- Job: the free-standing foot of a life-size figure. Nothing may be fixed to the floor.
- Datum: middle of the top face, x to the figure's left, y to its back.
- Two foot flanges, 48 × 108 × 8 mm, stand on it, each from 66 mm in front of its origin to 42 mm behind. Their origins are at (224, 65.4), turned 10°, and at (−198.4, −22), turned 8°, both anticlockwise from above.
- Each flange has four holes countersunk for M8, at (−12, −54), (12, −54), (0, −34) and (0, 33) from its origin.
- The figure weighs 35 kg, with its mass centre about over the datum. In a bow it adds 24 N m forward.
- It must not tip under a push of 75 N, 1.37 m up.
- Floor space 650 × 650 mm. Figure and plate together weigh 70 kg at most.
- Indoors, on show floors. 60 a year.

The plate has to hold the figure up by weight and width alone, so it is steel. A disc of 584 mm and 12 mm thickness weighs 25 kg and brings the total to 60. With the edge about 0.28 m from the mass centre it resists 60 × 9.81 × 0.28 = 165 N m. Less the bow's 24, that is 103 N at 1.37 m. A 500 mm disc would give about 74 N and leave the whole outer side of the left flange over the edge.

S235 plate is cut by laser, drilled in a jig and powder coated. The eight M8 threads go right through, so no blind holes need tapping. An M8 × 18 screw through the 8 mm flange uses 10 mm of thread and ends 2 mm above the floor. A flat is cut 270 mm behind the middle.

CAD program (build123d, mm):

```python
"""Base plate. The origin is in the middle of the underside, 12 mm below the brief's datum."""

import math
from collections import namedtuple
from build123d import *

LEFT, RIGHT = 1, -1  # the figure's own sides
SIDES = {LEFT: "left", RIGHT: "right"}
KNEE = {LEFT: (107, 22, 568), RIGHT: (-158, -22, 582)}
ANKLE = {LEFT: (196, 55, 151), RIGHT: (-189, -22, 151)}
TOE_TURN = {LEFT: 10, RIGHT: 8}
FAR = 400  # past any piece
PITCH = {2: 0.4, 2.5: 0.45, 3: 0.5, 4: 0.7, 5: 0.8, 6: 1, 8: 1.25}  # ISO metric coarse
CORE = {2: 1.6, 2.5: 2.05, 3: 2.5, 4: 3.3, 5: 4.2, 6: 5, 8: 6.8}
BASE_D, BASE_T, BASE_FLAT = 584, 12, 270
FLANGE_T = 8
FOOT_SCREWS = [(-12, -54), (12, -54), (0, -34), (0, 33)]


def corners(points):
    """For each corner of an outline: where it starts, the middle of its arc (None if sharp), and where it ends."""
    for before, here, after in zip(points[-1:] + points[:-1], points, points[1:] + points[:1]):
        tip = Vector(*here[:2])
        if len(here) < 3:
            yield tip, None, tip
            continue
        a, b = Vector(*before[:2]) - tip, Vector(*after[:2]) - tip
        half = math.radians(a.get_angle(b)) / 2
        leg = min(here[2] / math.tan(half), 0.48 * a.length, 0.48 * b.length)
        a, b = a.normalized(), b.normalized()
        yield tip + a * leg, tip + (a + b).normalized() * leg * (1 - math.sin(half)) / math.cos(half), tip + b * leg


def outline(points):
    turns, edges = list(corners(points)), []
    for (start, middle, end), following in zip(turns, turns[1:] + turns[:1]):
        if middle is not None:
            edges.append(Edge.make_three_point_arc(start, middle, end))
        edges.append(Edge.make_line(end, following[0]))
    return Wire(edges)


def aimed(origin, along):
    """A place whose z runs along a direction, with x kept as near to +x as it can be."""
    z = Vector(along).normalized()
    x = Vector(1, 0, 0) if abs(z.X) < 0.9 else Vector(0, 1, 0)
    return Location(Plane(origin, x - z * x.dot(z), z))


def point(place, *at):
    return (place * Pos(*at)).position


def post_at(side, place, z):
    """Where a leg post's axis crosses the level z of a place, in that place's coordinates."""
    a, b = (point(place.inverse(), *p[side]) for p in (ANKLE, KNEE))
    return a + (b - a) * ((z - a.Z) / (b.Z - a.Z))


WORLD = Location()
FOOT = {s: Pos(post_at(s, WORLD, BASE_T + FLANGE_T)) * Pos(0, 0, -FLANGE_T) * Rot(0, 0, TOE_TURN[s]) for s in SIDES}
Drilling = namedtuple("Drilling", "at along d depth tap tap_depth sink ream", defaults=(0, 0, 0, False))
UP = (0, 0, 1)
DOWN = (0, 0, -1)


def tapped(spots, along, thread, depth, through=False):
    return [Drilling(at, along, CORE[thread], depth if through else depth + 3 * PITCH[thread], thread, depth) for at in spots]


def drill(holes):
    """Cuts holes into the part that is being built."""
    tools = []
    for h in holes:
        mouth = [(h.sink / 2, 0), (h.d / 2, (h.sink - h.d) / 2)] if h.sink else [((h.tap or h.d) / 2, 0)]
        thread = [(h.tap / 2, h.tap_depth)] if h.tap else []
        core = [] if h.tap_depth == h.depth else [(h.d / 2, h.tap_depth)] * bool(h.tap) + [(h.d / 2, h.depth)]
        tools.append(aimed(h.at, h.along) * Solid.revolve(Plane.XZ * Face(outline([(0, 0), *mouth, *thread, *core, (0, h.depth)])), 360, Axis.Z))
    add(tools, mode=Mode.SUBTRACT)


Plate = namedtuple("Plate", "thickness rim windows bores holes")  # rim is an outline or a face, windows are outlines, bores are (x, y, d): all cut by laser


def blank_of(spec):
    with BuildSketch() as blank:
        add(spec.rim if isinstance(spec.rim, Face) else Face(outline(spec.rim)))
        for window in spec.windows:
            add(Face(outline(window)), mode=Mode.SUBTRACT)
        for x, y, d in spec.bores:
            with Locations((x, y)):
                Circle(d / 2, mode=Mode.SUBTRACT)
    return blank.face()


BASE = Plate(BASE_T, (Circle(BASE_D / 2) - Pos(0, BASE_FLAT + FAR) * Rectangle(2 * FAR, 2 * FAR)).face(), [], [],
             tapped([tuple(point(FOOT[s], x, y)) for s in SIDES for x, y in FOOT_SCREWS], DOWN, 8, BASE_T, True))
spec = BASE

blank = blank_of(spec)
with BuildPart() as piece:
    extrude(blank, spec.thickness, dir=UP)
    drill(spec.holes)

result = piece.part
```
